Between two neighbouring sample units of a laboratory instrument stands a plastic divider whose flat top, 14 mm wide and 168.5 mm long, needs a closing strip. The units' frames leave a gap of 18 mm there, and their upper faces lie 7 mm above the divider's top; the strip should finish level with them. Below a ledge 1 mm under the divider's top the frames are wider: they leave 16.3 mm there and 16 mm at their foot. This wider part passes the strip when a unit is lifted out, and the unit then has about 1 mm of play to each side. At its inner end a cover begins 0.5 mm beyond the divider. Users slide the units past the strip and lift them out beside it, so it must not catch them, and it is wiped with water and 70% ethanol. It carries no load. With two in each instrument, 1,200 are made a year.

This strip only fills a gap, so what matters is that it stays clear of the units and moulds without sink marks. It is injection-moulded in PC-ABS V0.

- It is 13 mm wide in the 18 mm gap, which leaves 2.5 mm to the frame on each side while the units are in place. It is 7 mm high, level with the frames.
- A 15 mm strip would catch a unit that is lifted out. It would overhang the divider by 0.5 mm on each side, and a unit that is 1 mm off line brings its ledge to 7.2 mm from the divider's middle, 0.3 mm under such a strip's edge at 7.5 mm. At 13 mm the edge lies at 6.5 mm and clears the ledge by 0.7 mm.
- This bares 0.5 mm of the divider's top on each side, where a unit that slides down along the strip could land. The divider's designer is asked to bevel these two edges by 0.5 mm at 45 degrees, which leaves a flat as wide as the strip.
- The upper edges are rounded to 1 mm, so a unit that is set down slightly off line slides past them.
- A solid bar of 13 x 7 mm would sink as it cooled. The underside is therefore hollowed 4.5 mm deep, which leaves a 2.5 mm roof and 3 mm walls.
- The rim of those walls is also the glue face: 13 x 168.5 less the 7 x 162.5 mm hollow is about 10.5 cm² on the divider.
- The sides have 1 degree of draft, so it leaves a simple two-part mould.

The part in build123d (millimetres):

```python
"""Divider cap, placed as in the instrument: z = 0 is the bench and y = 0 the instrument's middle.

The divider's top is at z = 153, its middle at x = 0 and its inner end at y = -66.5.
"""

from build123d import *

HALF_W = 235
LIP_Z = 153
TOP_Z = 160
SPINE_W = 66
WALL = 2.5
HEAVY = 3
DRAFT = 1
CUT = Mode.SUBTRACT


def at_z(z):
    return Plane.XY.offset(z)


def pad(plane, size, depth, at=((0, 0),), r=0, taper=0, both=False, mode=Mode.ADD):
    """Sketches rectangles, with corners of radius r, and extrudes them."""
    with BuildSketch(plane) as sketch:
        with Locations(*at):
            if 2 * r == min(size):
                SlotOverall(max(size), min(size), rotation=90 * (size[1] > size[0]))
            elif r:
                RectangleRounded(*size, r)
            else:
                Rectangle(*size)
    extrude(sketch.sketch, depth, dir=plane.z_dir, taper=taper, both=both, mode=mode)


def span(plane, u, v, depth, **more):
    """A pad from u[0] to u[1] and from v[0] to v[1]."""
    pad(plane, (u[1] - u[0], v[1] - v[0]), depth, [(sum(u) / 2, sum(v) / 2)], **more)


with BuildPart() as cap:
    span(at_z(LIP_Z), (-6.5, 6.5), (-HALF_W, -SPINE_W - 0.5), TOP_Z - LIP_Z, r=1.5, taper=DRAFT)  # narrower than the divider, so that no unit catches under it
    fillet(cap.edges().group_by(Axis.Z)[-1], 1)
    span(at_z(LIP_Z), (-3.5, 3.5), (-HALF_W + HEAVY, -SPINE_W - 3.5), TOP_Z - LIP_Z - WALL, r=1, taper=DRAFT, mode=CUT)

result = cap.part
```
